A drone's spray tank is filled through a screwed cap. The tank itself has no thread, so a separate neck is joined to it for good, without leaking. Heights are from the outside of the tank's filling collar, on the hole's axis.

- Tank: HDPE, 3 mm wall, with a 78 mm round hole in a flat about 100 mm across.
- Cap: internal M86 × 3 thread, with a soft flat gasket that closes on the neck's top rim at height 24.
- A 65 mm filling nozzle must go in.
- Forces: a gloved hand on the cap, and knocks from the nozzle.
- Contents: pesticides and liquid fertiliser. Sunlight outside.
- Quantity: 200 a year.

HDPE is hard to glue, but it welds well to itself, so the neck is HDPE too. A round part can be spun against the tank until the faces melt, which gives a tight joint without screws or a gasket.

The weld face is a 98 mm flange, 3 mm thick, nearly as wide as the collar's flat. Below it a 77.8 mm pilot reaches 3 mm into the 78 mm hole and keeps the neck centred while it spins.

At 200 a year I turn it from thick tube, since a threaded mould would not pay. The M86 × 3 thread runs from 7.5 to 24 mm, five and a half turns, above a relief where the tool runs out.

The bore is 73 mm. It passes the nozzle with 4 mm all round, leaves 4.4 mm of wall at the relief, and gives the gasket a rim 5.8 mm wide.

The part in CadQuery (millimetres):

```python
"""Filler neck."""

import cadquery as cq

TANK_WALL = 3
FILLER_D = 86
FILLER_PITCH = 3
FILLER_TOP = 382
COLLAR_TOP = 358
FILLER_FLANGE, FILLER_HOLE, FILLER_BORE, NECK_FLANGE = 98, 78, 73, 3


def outline(points, plane="XZ"):
    """Half the section of a round piece: (radius, height) on XZ, or (length, radius) on XY."""
    return cq.Workplane(plane).polyline(points).close()


def neck_skin(d, pitch, high, flange, pilot):
    """From the threaded end to the pilot that centres it in the tank's hole; z = 0 is the face that is welded on."""
    root, start = d / 2 - 0.7 * pitch, NECK_FLANGE + 1.5 * pitch
    return [(d / 2 - 0.7, high), (d / 2, high - 0.7), (d / 2, start), (root, start), (root, NECK_FLANGE), (flange / 2, NECK_FLANGE), (flange / 2, 0),
            (pilot / 2 - 0.1, 0), (pilot / 2 - 0.1, 0.5 - TANK_WALL), (pilot / 2 - 0.6, -TANK_WALL)]


FILLER_SKIN = neck_skin(FILLER_D, FILLER_PITCH, FILLER_TOP - COLLAR_TOP, FILLER_FLANGE, FILLER_HOLE)
skin = FILLER_SKIN
bore = FILLER_BORE

neck = outline([*skin, (bore / 2, -TANK_WALL), (bore / 2, skin[0][1])]).revolve(360, (0, 0, 0), (0, 1, 0))

result = neck
```
